Ailerons and elevator of a drone hang on small pinned hinges. Each hinge has a 4 mm round nylon shank glued into a wooden web. The web alone is too thin to hold all of the shank, and this part takes the rest from behind.

- The shank ends 7 mm beyond the wing's 8 mm web and 9 mm beyond the tail's 6 mm web. One part should serve both.
- A servo at stall can pull or push 105 N along the shank.
- At the tightest tail hinge the skins leave nearly 10 mm of height at the web's front face, and more ahead of it.
- -30 to +45 °C, damp.
- 12 in each aircraft, 720 a year.

It is a glue block, so I make it of the same spruce as the wing's web: the two move together in damp and take the same adhesive. The tail's web is plywood, which takes it too. Sawn strip, cut to length and drilled, is the cheapest form for 720 a year.

The block is 10 deep, which covers the longer 9 mm shank end, so one size fits wing and tail. It is 8 high to pass between the tail's skins, and 20 along the span for glue area on the web: 20 x 8 = 160 mm², less the hole.

A 4.1 mm hole goes right through, leaving a thin glue line round the shank. In the wing the shank has 3.14 x 4 x 7 = 88 mm² of bond in the block. If the block took all 105 N, that would be 1.2 MPa. Nylon takes glue poorly, so the shank is roughened and set in epoxy, not in plain wood glue. Varnish seals the outside once the block is on its web; the glued face and the hole stay bare.

The part in CadQuery (millimetres):

```python
"""Hinge block."""

import cadquery as cq

HINGE_HOLES = ((6.5, 2.5), (4.1, 17))
HINGE_BLOCK = (20, 8, 10)


def make_hinge_block():
    # takes the rest of a hinge's shank behind a web
    return (
        cq.Workplane("XY")
        .box(*HINGE_BLOCK, centered=(True, True, False))
        .faces(">Z")
        .workplane()
        .hole(HINGE_HOLES[1][0])
    )


result = make_hinge_block()
```
